When a robot's elbow overruns its range, a steel pin on the elbow meets an aluminium lug on the arm. Something must soften that blow.

The pin is 25 mm in diameter and stands 34 mm out of its boss, 124 mm from the elbow axis. The lug passes the pin from 17 mm above the boss to beyond the pin's tip. Contact should begin 1° past the working range, when the lug's flank is 23 mm from the pin's centre. The lug may come from either side.

The blow at 180°/s carries an estimated 40 J. It is rare, but the piece must stay in place through years of quick moves. It sits in paint mist and gets wiped with cleaner. A fitter should be able to change it by hand. 400 a year.

A plain sleeve works from either side and needs no orientation. I turn it from thicker polyurethane tube, which is tough, springs back and costs no mould. Bore and outside are held to ±0.2 mm: the bore of tube that is only cut to length can vary by more than the stretch that holds the sleeve.

Soapy water does polyurethane no harm, but thinners with ketones, esters or aromatics swell it and slacken its grip. Keep them off the sleeve, and change one that has swollen or turns freely on its pin.

The outside is 46 mm, so its surface lies 23 mm from the pin's centre and touches the lug at the required angle. The bore is 24.5 mm on a 25 mm pin. That half millimetre of stretch grips without glue or screw, and the sleeve still pulls off by hand.

Length is 32 mm. It leaves 1 mm to the boss and 1 mm to the pin's tip, and meets the lug over 16 mm.

The wall is 10.75 mm thick. If it gives half of that, the mean force is 40 / 0.0054 = 7.4 kN. How far it really yields depends on the hardness of the tube, so the stop has to be tested at full speed.

CAD program (CadQuery, mm):

```python
"""Stop buffer."""

import cadquery as cq

STOP_PIN, BUFFER_D, BUFFER_L = 25, 46, 32

result = (
    cq.Workplane("XY")
    .circle(BUFFER_D / 2)
    .circle((STOP_PIN - 0.5) / 2)
    .extrude(BUFFER_L)
)
```
